This hub takes torque from a 25 mm keyed shaft, 23 N m rated, while a conveyor's side slides 150 mm along it. Positions run from the belt beam's outer face, inboard positive; room ends at +40 and −134 mm. Two 35 × 55 × 10 bearings, from −20.5 and from +9, carry the hub. A belt pulley, pulled with 1.4 kN, has an 8 mm web ending at +33, with six M5 threads on a 48 mm circle, in the floor of a 64 mm recess. A slip clutch with a 35 mm bore fills −26.5 to −53.5; its pressure plates have 6 mm tabs, and an M35x1.5 lock nut at −111 to −119 presses it through a sleeve. Two bronze bushes, 25 × 28 × 12, and a bronze key, 8 × 45, slide on the greased shaft, which may lie a few tenths off the bearings' axis. Twenty a year.

The bearings take the belt's pull, so the hub should touch the shaft only to turn with it. Both bushes sit in a 28 mm bore at the outer end, 71 mm deep; elsewhere the bore is 26 mm and clears the shaft. The shaft's own give then absorbs the offset.

The hub is turned from C45, 159 mm long, with bore, thread and diameters in one chucking. The bearing seat is ground to 35 k5. The stem outside it is 34.97 mm, so the bearings slide over it freely and meet a 2 mm ramp.

The key stands in a window through the wall, between the bushes. At 23 N m its flank is pressed with 23,000 / 10.3 / (37 × 3.1) = 19 MPa. Opposite, a groove 6 mm wide and 2 mm deep holds the clutch plates' tabs.

A 62 mm flange, 5 mm thick, takes the pulley's six screws countersunk, which leaves 2 mm of room inboard.

The model, in CadQuery:

```python
"""Sliding hub. Touches the shaft only through the bushes and the key at its outer end, so that the shaft's own give takes up a few tenths of offset."""

import math
import cadquery as cq

RIGHT = (1, 0, 0)
LEFT = (-1, 0, 0)
UP = (0, 0, 1)
CLEAR = {3: 3.4, 4: 4.5, 5: 5.5, 6: 6.6, 8: 9, 10: 11}
LEAD_IN = 0.5
THICK = 3
GRID = 40
AT5_40 = (40, 31.25, 1.1, 2.7)
PULLEY_W = 36
NARROW_BACK = 1.5
NARROW_PULLEY_W = 18
PULLEY_GAP, COLLAR_T = (GRID - PULLEY_W) / 2, 5
KEYWAY = {12: (4, 7.8), 14: (5, 9.3), 22: (6, 13.8), 25: (8, 15.8)}  # bore: width, reach from the axis (DIN 6885)
OUTER_FACE = 321
SIDE_X = 392
B6907 = (35, 55, 10)
TIGHT = 0.01  # press fits as drawn: the k5 bearing seat is so much over 35, the bushes' bore so much under 28
HUB_SEAT_D, HUB_STEM_D, HUB_RAMP = B6907[0] + TIGHT, B6907[0] - 0.03, 2  # the bearings pass over the hub's stem to their ground seat
SHAFT_D = 25
SHORT_SPACER = 6
TWIST_R = AT5_40[1] + NARROW_BACK / 2
TWIST_X = SIDE_X - TWIST_R
HUB_TOP = PULLEY_GAP + PULLEY_W
HUB_END = -121
HUB_BORE = 26
HUB_FLANGE_D = 62
HUB_SCREWS = [(24 * math.cos(math.radians(a)), 24 * math.sin(math.radians(a))) for a in range(0, 360, 60)]
HUB_BUSH = (SHAFT_D + 0.08, 28, 12)
HUB_BUSH_SEAT = 71
HUB_KEY_Z = HUB_END + HUB_BUSH_SEAT / 2
HUB_KEY_L = 45
HUB_PULLEY_Z = OUTER_FACE - TWIST_X
LINING = (40, 56, 2.5)
LINING_SINK = 2
TAB_W, TAB_DEPTH = 6, 2
CLUTCH_HALF = NARROW_PULLEY_W / 2 - LINING_SINK + LINING[2] + THICK


d, seat = B6907[0], HUB_PULLEY_Z + CLUTCH_HALF + SHORT_SPACER
under, floor = HUB_TOP - COLLAR_T, HUB_END + HUB_BUSH_SEAT
bush_r, stem_r, seat_r = (HUB_BUSH[1] - TIGHT) / 2, HUB_STEM_D / 2, HUB_SEAT_D / 2
flange_r, bore_r = HUB_FLANGE_D / 2, HUB_BORE / 2

body = (
    cq.Workplane("XZ")
    .polyline([
        (bush_r, HUB_END + LEAD_IN),
        (bush_r + LEAD_IN, HUB_END),
        (stem_r - 1, HUB_END),
        (stem_r, HUB_END + 1),
        (stem_r, seat - HUB_RAMP),
        (seat_r, seat),
        (seat_r, under),
        (flange_r, under),
        (flange_r, HUB_TOP - LEAD_IN),
        (flange_r - LEAD_IN, HUB_TOP),
        (bore_r + 1, HUB_TOP),
        (bore_r, HUB_TOP - 1),
        (bore_r, floor),
        (bush_r, floor),
    ])
    .close()
    .revolve(360, (0, 0, 0), (0, 1, 0))
)

keyway = (
    cq.Workplane(cq.Plane(origin=(d / 2, 0, HUB_KEY_Z), xDir=UP, normal=LEFT))
    .slot2D(HUB_KEY_L, KEYWAY[SHAFT_D][0])
    .extrude(8)
)
tab_groove = (
    cq.Workplane(cq.Plane(origin=(-d / 2, 0, HUB_END), xDir=UP, normal=RIGHT))
    .slot2D(2 * (HUB_PULLEY_Z + CLUTCH_HALF - HUB_END) + TAB_W, TAB_W)
    .extrude(TAB_DEPTH)
)
body = body.cut(keyway).cut(tab_groove)

# The seats of ISO 10642 heads, flush
result = (
    body.copyWorkplane(cq.Workplane("XY", origin=(0, 0, HUB_TOP)))
    .pushPoints(HUB_SCREWS)
    .cskHole(CLEAR[5], 2 * 1.12 * 5, 90)
)
```
